A robot vacuum's floating front bumper needs a lower edge that stops it lifting off the chassis. Heights are from the floor, radii from the robot's centre, angles from its nose.

- Bumper: lower face at 21 mm, outside radius 165 mm, ending about 5 mm behind the centre line. It has bosses for 2.2 mm thread-forming screws at radius 160.3 mm, at ±8, ±51.5 and ±89 degrees.
- Chassis ledge: radius 156.5 mm, from 18.2 to 20 mm high. At 12 to 22 and 34 to 44 degrees on each side it reaches further out, as end stops for a face of 162.5 mm radius that has moved back 3.5 mm. Below it the chassis wall is at 149.7 mm.
- Chassis stops meet 5 mm round posts on the ±89 degree screws. The ledge is notched for posts of that size at the other four.
- Sensor housings, 29.8 x 12.2 mm with corners rounded to 2.9 mm, centred on radius 150.6 mm at 0 and ±76 degrees.

The bumper moves back 3.5 mm and 1 mm sideways. Two stops may take a 15 N push. Sills of 15 mm pass underneath. 60,000 a year.

The rim must reach under the ledge without touching anything through the whole stroke. It is an L-section in ABS: a plate 2.7 mm thick with an upright edge that continues the bumper's face. The inside of that edge, at 162.5 mm, meets the ledge's four end stops at full stroke.

The plate lies between 15.2 and 17.9 mm, so it clears the sill by 0.2 mm and the ledge by 0.3 mm. Its inner radius of 153.8 mm gives 2.7 mm of hook under the ledge. Pushed back 3.5 mm, the plate still clears the chassis wall by about 0.6 mm.

The sensor housings would foul the plate, so it is notched there. At the nose the notch runs out to 160.8 mm, which leaves 0.6 mm at full stroke. The side notches are turned forward to ±75.4 degrees, which leaves at least 0.9 mm at full stroke, even with the bumper 1 mm aside. Turned as far backward, to ±76.6 degrees, they would pass the front corners of their housings by only 0.2 mm, or 0.1 mm with the bumper aside; mouldings this wide vary by more. Two shallower notches lie at ±49 degrees.

Six 5 mm posts carry the screws up to the bumper; the two at ±89 degrees also meet the stops. Counterbores 1.9 mm deep hide the screw heads from the sill. The open L needs no slides in the mould.

The model, in build123d:

```python
"""Bumper rim."""

import math
from build123d import *

DRAFT, SKIN_DRAFT = 0.6, 1.0
SMALL_PILOT = 1.7
SMALL_CLEAR = 2.4
BODY_R = 162.0
BUMPER_R = 165.0
SILL = 15.2
STEP_R = 149.5
BUMPER_END = 4.0
END_SLANT = 0.3
RIM_LOW, RIM_TOP, RIM_R, RIM_T = SILL, 21.0, 153.8, 2.7
RIM_SCREW_R, RIM_SCREW_ANGLES, RIM_BOSS = 160.3, (8.0, 51.5, 89.0), 5.0
CLIFF_ANGLE = 76.0
FRONT = Plane.XZ


def polar(radius, angle, centre=(0, 0)):
    return centre[0] + radius * math.sin(math.radians(angle)), centre[1] - radius * math.cos(math.radians(angle))


def pairs(*spots):
    return [(s * x, y) for x, y in spots for s in (1, -1)]


def slope(height, angle=DRAFT):
    return height * math.tan(math.radians(angle))


RIM_SCREWS = pairs(*[polar(RIM_SCREW_R, a) for a in RIM_SCREW_ANGLES])


def discs(diameter, *spots):
    with BuildSketch() as sketch:
        with Locations(*(spots or [(0, 0)])):
            Circle(diameter / 2)
    return sketch.sketch


def figure(*points):
    """A polygon; a point's third number rounds that corner."""
    with BuildSketch() as sketch:
        Polygon(*[p[:2] for p in points], align=None)
        for p in points:
            if len(p) > 2 and p[2]:
                fillet(sketch.vertices().sort_by_distance((*p[:2], 0))[0], p[2])
    return sketch.sketch


def prism(sketch, start, end, lean=DRAFT, on=Plane.XY):
    """A sketch extruded from start to end; it narrows toward the end by lean degrees."""
    base = on.offset(start)
    solids = [extrude(base.location * face, amount=end - start, dir=on.z_dir, mode=Mode.PRIVATE).solid() for face in sketch.faces()]
    walls = lambda solid: [f for f in solid.faces() if abs(f.normal_at().dot(on.z_dir)) < 0.5]
    return Part([s.draft(walls(s), base, lean if end > start else -lean) for s in solids] if lean else solids)


def pad(*args, **words):
    add(prism(*args, **words))


def pocket(*args, **words):
    add(prism(*args, **words), mode=Mode.SUBTRACT)


def spun(*profile, at=(0, 0), angles=(180, 540)):
    """A profile of (r, z) revolved about the upright through at."""
    with BuildPart() as body:
        revolve(Rot(0, 0, angles[0] - 90) * FRONT.location * figure(*profile), Axis.Z, angles[1] - angles[0])
    return Pos(*at) * body.part


def core_pins(spots, top, bottom, size=SMALL_PILOT, on=Plane.XY):
    """Drafted screw holes with a lead-in, as solids."""
    way = math.copysign(1, bottom - top)
    mouth = size / 2 + slope(abs(bottom - top)) / 2
    pin = spun((0, top), (mouth + 0.3, top), (mouth, top + way * 0.3), (mouth - slope(abs(bottom - top)), bottom), (0, bottom))
    return [on.location * Pos(*spot) * pin for spot in spots]


def pilots(*args, **words):
    add(core_pins(*args, **words), mode=Mode.SUBTRACT)


def holes(diameter, spots, start, end, on=Plane.XY):
    pocket(discs(diameter, *spots), start, end, 0, on)


def fore(end):
    """All that lies ahead of the slanted gap between bumper and body."""
    inner = (STEP_R - 9, end - END_SLANT * (BODY_R - STEP_R + 9))
    outer = (BODY_R + 20, end + END_SLANT * 20)
    return figure(inner, outer, (outer[0], -200), (-outer[0], -200), (-outer[0], outer[1]), (-inner[0], inner[1]))


plate = RIM_LOW + RIM_T
with BuildPart() as part:
    add(spun((RIM_R, RIM_LOW), (BUMPER_R - 0.15, RIM_LOW, 1), (BUMPER_R, RIM_TOP), (BUMPER_R - 2.4, RIM_TOP), (BUMPER_R - 2.5, plate), (RIM_R, plate), angles=(-100, 100)))
    add(prism(fore(BUMPER_END), RIM_TOP, 0, SKIN_DRAFT), mode=Mode.INTERSECT)
    for angle, length, out in ((0, 35, 160.8), (CLIFF_ANGLE - 0.6, 37, 159.6), (-CLIFF_ANGLE + 0.6, 37, 159.6), (49, 24, 156), (-49, 24, 156)):
        notch = figure((-length / 2 - 4, -148), (-length / 2, -out, 3), (length / 2, -out, 3), (length / 2 + 4, -148))
        pocket(Rot(0, 0, angle) * notch, RIM_LOW, plate + 1, 0)
    pad(discs(RIM_BOSS, *RIM_SCREWS), plate - 0.5, RIM_TOP)
    holes(4.5, RIM_SCREWS, RIM_LOW, RIM_LOW + 1.9)
    pilots(RIM_SCREWS, RIM_LOW + 1.9, RIM_TOP, SMALL_CLEAR)

result = part.part
```
